Main body of the drone's left wing; 3,000 a year. x is from the centre plane, y from the leading edge, z from the flat underside.

The fuselage's saddle fits a 294 mm root chord. A carbon spar, 14 mm across and 560 mm long, starts at the root at y = 80, z = 14.5. Two bolt bushes with 17 mm flanges stand at x = 37, y = 37 and 165. They hang on two 3 mm plywood ribs, threaded on the spar at x = 30 and 44; a third such rib stands at the root. The aileron hangs at y = 222, z = 7 between x = 340 and 660, on hinges at x = 362, 500 and 630. Its servo, 24 × 23 × 12 mm, and an equipment bay each have a 58 × 48 mm opening underneath, starting at x = 427 and 246, both at y = 147. A separate 3 mm lower skin is glued on last, over spar and leads.

Lift is up to 105 N, at 25 m/s. Keep half the span under 950 mm, and the mass low. It will be flown at altitude.

Out to x = 660 the spar takes the bending, so there this piece only has to hold the section and bring the lift to it. I mould it in bead foam, open underneath: a 4 mm upper skin on 4 mm ribs, with cells between.

The section is a Clark Y thinned to about 10%. Its flat underside gives the lower skin an easy seat, in a rebate 5 mm wide. The taper is slight out to x = 580; beyond that a round tip curves up 45 mm, to 859 mm of half span.

The spar's channel is open downward, as are the ways for the leads, so everything is laid in from one side and the mould needs no long cores. Foam stays solid round the hinges, the servo and the spar's end, where loads enter.

A 6 mm notch in each of the last two ribs lets the tip's cells breathe. Sealed, they would swell as the outside pressure falls.

A 560 mm spar would leave the wing too weak beyond its end. At full load about 28 N of lift acts some 125 mm further out: 3.5 N m, or 0.3 MPa in the upper skin, where bead foam of 30 g/l gives way at about 0.2 MPa. So I ask the spar's designer for 660 mm, which adds 6 g, and run its channel and the foam rib over it on to suit; that leaves the foam 1.4 N m, or 0.13 MPa. The tip's rise leaves just under 1 mm between spar and lower skin there.

The tip pulls at the spar's end with about 37 N: 3.5 N m over the 95 mm from the rib at x = 555. On a 4 mm rib alone that would be 0.7 MPa, so the rib at x = 655 stands in solid foam that grips the spar's last 20 mm: 0.13 MPa.

The part in CadQuery (millimetres):

```python
"""Left wing."""

import math
import cadquery as cq

PLY = 3
GLUE = 0.1  # bond line
DRAFT = 1  # degrees, in foam pockets
HALF_SPAN, ROOT_CHORD, KNEE_X, KNEE_CHORD = 859, 294, 580, 278
TIP_Y, TIP_RISE, TIP_FULLNESS, TIP_SECTIONS = 126, 45, 0.37, 12
CLARK_Y = [(0, 3.5, 3.5), (1.25, 5.45, 1.93), (5, 7.9, 0.93), (10, 9.6, 0.42), (15, 10.69, 0.15), (25, 11.63, 0), (40, 11.4, 0), (60, 9.15, 0), (80, 5.22, 0), (100, 0, 0)]  # per cent of the chord
WING_THINNING, TRAILING_EDGE = 0.84, 3
SKIN, LOWER_SKIN = 4, 3.1
WING_RIBS, WING_RIB, CELL_END, CELL_NOSE, CELL_TAIL, REBATE = (125, 220, 330, 555, 655, 690), 4, 820, 10.5, 260, 5
TIP_VENT = 6  # a notch in each of the last two ribs, kept free of glue, lets the tip's cells breathe with the others
SPAR_Y = 80
SPAR_Z = 14.5
SPAR_D = 14
SPAR_LENGTH = 660
SPAR_GRIP = 20  # solid foam round the spar's end, where the tip's load enters it
BOLT_X = 37
BOLT_YS = (37, 165)
BUSH_FLANGE = (17, 2)
BUSH_TOP = 21
LEAD_X = 16
LEAD_Y = 135
LEAD_WAY = 11
BAY_X = 289
BAY_RIB = 5
AILERON_X, AILERON_Y, AILERON_Z = (340, 660), 222, 7
AILERON_HINGES, AILERON_HORN = (362, 500, 630), 470
HINGE_GAP = 1
HINGE_NOTCH = (5, 4.2)
HINGE_SHANK = 2.5
HINGE_LENGTH = 16
HORN = 16
ARM = 13
ROD_LENGTH = 55
ROD_JOG = 8
SERVO_CASE, SERVO_SHAFT_IN, SERVO_FACE, SERVO_LUGS, SERVO_LUG_AT = (24, 23, 12), 6, 5.5, (2, 32), 9.5  # 9 g class case, 23 x 12 x 24
COVER_X, COVER_Y, COVER_WALL, COVER_SCREWS = (-43, 15), (-75, -27), 1, [(-38.5, -50), (10, -50)]
NUT_GROOVE = (7.6, 1.6)


def block(xs, ys, zs):
    low = tuple(min(v) for v in (xs, ys, zs))
    return cq.Workplane("XY", origin=low).box(*(max(v) - min(v) for v in (xs, ys, zs)), centered=False)


def plan_prism(outline, z0, z1):
    return cq.Workplane("XY", origin=(0, 0, z0)).polyline(outline).close().extrude(z1 - z0)


def grown(limits, by):
    return limits[0] - by, limits[1] + by


def about(centre, size):
    return centre - size / 2, centre + size / 2


def servo_pocket():
    """Room for the servo, its lugs and its arm, about the horn on the hinge line; wider toward the opening below."""
    x, y, zs = -ROD_JOG / 2, -math.sqrt(ROD_LENGTH ** 2 - (HORN - ARM) ** 2), (-16, SERVO_CASE[2] / 2)
    case_ys = (y - SERVO_SHAFT_IN, y - SERVO_SHAFT_IN + SERVO_CASE[1])
    depth = zs[1] - zs[0]
    spread = depth * math.tan(math.radians(DRAFT))
    pocket = cq.Workplane("XY")
    for xs, ys in (
        (grown((x - SERVO_FACE - SERVO_CASE[0], x - SERVO_FACE), GLUE), grown(case_ys, GLUE)),
        (grown((x - SERVO_LUG_AT - SERVO_LUGS[0], x - SERVO_LUG_AT), 0.5), about(sum(case_ys) / 2, SERVO_LUGS[1] + 1)),
        ((x - SERVO_LUG_AT - 1, 1), about(y, 18)),
    ):
        pocket = pocket.union(
            cq.Workplane("XY", origin=(sum(xs) / 2, sum(ys) / 2, zs[0]))
            .rect(xs[1] - xs[0] + 2 * spread, ys[1] - ys[0] + 2 * spread)
            .extrude(depth, taper=DRAFT)
        )
    return pocket


AILERON_HINGE = (AILERON_HORN, AILERON_Y, AILERON_Z)


def planform(x):
    """Leading edge, trailing edge and rise of the underside at x."""
    if x <= KNEE_X:
        return 0, ROOT_CHORD + (KNEE_CHORD - ROOT_CHORD) * x / KNEE_X, 0
    out = (x - KNEE_X) / (HALF_SPAN + 0.5 - KNEE_X)
    return TIP_Y * (1 - (1 - out ** 2) ** TIP_FULLNESS), TIP_Y + (KNEE_CHORD - TIP_Y) * (1 - out ** 1.6) ** TIP_FULLNESS, TIP_RISE * out ** 2


def tip_stations():
    """At even steps along the tip's outline."""
    xs = [KNEE_X + k / 4 for k in range(4 * (HALF_SPAN - KNEE_X) + 1)]
    edge = [(x, *planform(x)[1:]) for x in xs]
    run = [0]
    for a, b in zip(edge, edge[1:]):
        run.append(run[-1] + math.dist(a, b))
    return [max(x for x, r in zip(xs, run) if r <= run[-1] * k / TIP_SECTIONS + 1e-6) for k in range(TIP_SECTIONS + 1)]


def aerofoil(x):
    """The upper side, and the curved part of the lower, from the leading edge aft, as (y, z)."""
    nose, tail, rise = planform(x)
    unit = (tail - nose) / 100
    upper = [(nose + unit * t, rise + unit * top * WING_THINNING + TRAILING_EDGE * t / 100) for t, top, _ in CLARK_Y]
    lower = [(nose + unit * t, rise + unit * bottom * WING_THINNING) for t, _, bottom in CLARK_Y if t <= 25]
    return upper, lower


def wing_section(x):
    upper, lower = aerofoil(x)
    points = [cq.Vector(x, y, z) for y, z in upper[::-1] + lower[1:]]
    roots = [math.sqrt(row[0]) for row in CLARK_Y]
    corner = cq.Vector(x, upper[-1][0], lower[-1][1])
    curve = cq.Edge.makeSpline(points, parameters=[-r for r in roots[::-1]] + roots[1:len(lower)])
    return cq.Wire.assembleEdges([curve, cq.Edge.makeLine(points[-1], corner), cq.Edge.makeLine(corner, points[0])])


def cell_outline(margin):
    """The hollow part of the wing in plan, with that margin round it."""
    xs = [0, 600, 670, 730, 780, CELL_END]
    front = [(x, planform(x)[0] + CELL_NOSE + 3 * (x == CELL_END) - margin) for x in xs]
    ahead = AILERON_Y - 2 * REBATE - 2 + margin
    inner, outer = AILERON_X[0] - 2 * REBATE + margin, AILERON_X[1] + 2 * REBATE - margin
    rear = [(CELL_END, 175 + margin), (outer + 80, AILERON_Y + margin), (outer, AILERON_Y + 20 + margin), (outer, ahead), (inner, ahead), (inner, CELL_TAIL + margin), (0, CELL_TAIL + margin)]
    return [(x + margin * (x == CELL_END), y) for x, y in front + rear]


def window(x, margin):
    """The limits of the servo's or the bay's frame, with that margin."""
    return grown([x + edge for edge in COVER_X], margin), grown([AILERON_Y + edge for edge in COVER_Y], margin)


def channel(y, z, d, xs):
    """A round-topped way along the span, open downward."""
    return (
        cq.Workplane("YZ", origin=(xs[0], 0, 0))
        .moveTo(y + d / 2, z)
        .threePointArc((y, z + d / 2), (y - d / 2, z))
        .lineTo(y - d / 2 - 0.3, -3)
        .lineTo(y + d / 2 + 0.3, -3)
        .close()
        .extrude(xs[1] - xs[0])
    )


wing_skin = cq.Workplane(obj=cq.Solid.makeLoft([wing_section(x) for x in (0, KNEE_X)], True)).union(
    cq.Workplane(obj=cq.Solid.makeLoft([wing_section(x) for x in tip_stations()]))
)

bush_seats = (
    cq.Workplane("XY", origin=(0, 0, BUSH_TOP - BUSH_FLANGE[1]))
    .pushPoints([(BOLT_X, y) for y in BOLT_YS])
    .circle(BUSH_FLANGE[0] / 2 + GLUE)
    .extrude(12, taper=-DRAFT)
)

# the outside, with the aileron's bay and its hinge notches
hinge_zs = about(AILERON_Z, 62)
wing = wing_skin.cut(block(AILERON_X, (AILERON_Y - HINGE_GAP / 2, AILERON_Y + 120), hinge_zs))
for x in AILERON_HINGES:
    wing = wing.cut(block(about(x, HINGE_NOTCH[0]), about(AILERON_Y, 2 * HINGE_NOTCH[1]), hinge_zs))
wing = wing.cut(bush_seats)

# the cells, between ribs and blocks of solid foam
(servo_xs, servo_ys), (bay_xs, bay_ys), frame_top = window(AILERON_HORN, GLUE), window(BAY_X, GLUE), COVER_WALL + PLY
solid_foam = [
    *((about(x, WING_RIB), (0, 300)) for x in WING_RIBS),
    ((BOLT_X + BUSH_FLANGE[0], WING_RIBS[-2]), about(SPAR_Y, WING_RIB)),
    ((SPAR_LENGTH - SPAR_GRIP, SPAR_LENGTH + WING_RIB), about(SPAR_Y, SPAR_D + 2 * WING_RIB)),
    (grown(servo_xs, 3.5), (servo_ys[0] - 3, 300)),
    *((about(x, 2 * HINGE_NOTCH[0]), (AILERON_Y - HINGE_LENGTH - 3, 300)) for x in AILERON_HINGES),
    *((grown(bay_xs, -3), about(y, BAY_RIB)) for y in grown(bay_ys, -1)),
]
cells = plan_prism(cell_outline(0), -2, 68)
for xs, ys in solid_foam:
    cells = cells.cut(block(xs, ys, (-3, 70)))
cells = cells.intersect(wing_skin.translate((0, 0, -SKIN))).cut(bush_seats)

# the rebate for the lower skin
rebate = (
    plan_prism(cell_outline(REBATE), -3, 80)
    .cut(wing_skin.translate((0, 0, LOWER_SKIN)))
    .solids("<Z")
    .cut(block(servo_xs, (servo_ys[1], 300), (-5, 20)))
)

servo_end, (x0, y), (x1, _) = AILERON_HORN - ROD_JOG / 2 - SERVO_FACE - SERVO_CASE[0], *COVER_SCREWS
ways = [
    channel(SPAR_Y, SPAR_Z, SPAR_D + 2 * GLUE, (0, SPAR_LENGTH + 1)),
    channel(LEAD_Y, LOWER_SKIN + LEAD_WAY / 2, LEAD_WAY, (LEAD_X, WING_RIBS[2] + 10)),
    channel(AILERON_Y - ROD_LENGTH, LOWER_SKIN + LEAD_WAY / 2, LEAD_WAY, (servo_end - 20, servo_end + 1)),
    *(channel(LEAD_Y, planform(x)[2] + LOWER_SKIN + TIP_VENT / 2, TIP_VENT, about(x, 2 * WING_RIB)) for x in WING_RIBS[-2:]),
]
pockets = [
    block(servo_xs, servo_ys, (-2, frame_top)),
    block(bay_xs, bay_ys, (-2, frame_top)),
    block(grown((AILERON_HORN + x0, AILERON_HORN + x1), NUT_GROOVE[0] / 2), about(AILERON_Y + y, NUT_GROOVE[0]), (frame_top - 1, frame_top + NUT_GROOVE[1])),
    servo_pocket().translate(AILERON_HINGE),
]
hollows = [shape for hollow in (rebate, cells, *ways, *pockets) for shape in hollow.solids().vals()]

hinge_holes = (
    cq.Workplane("XZ", origin=AILERON_HINGE)
    .pushPoints([(x - AILERON_HORN, 0) for x in AILERON_HINGES])
    .circle((HINGE_SHANK + GLUE) / 2)
    .extrude(HINGE_LENGTH + 0.5)
)

result = cq.Workplane(obj=wing.val().cut(*hollows)).clean().cut(hinge_holes)
```
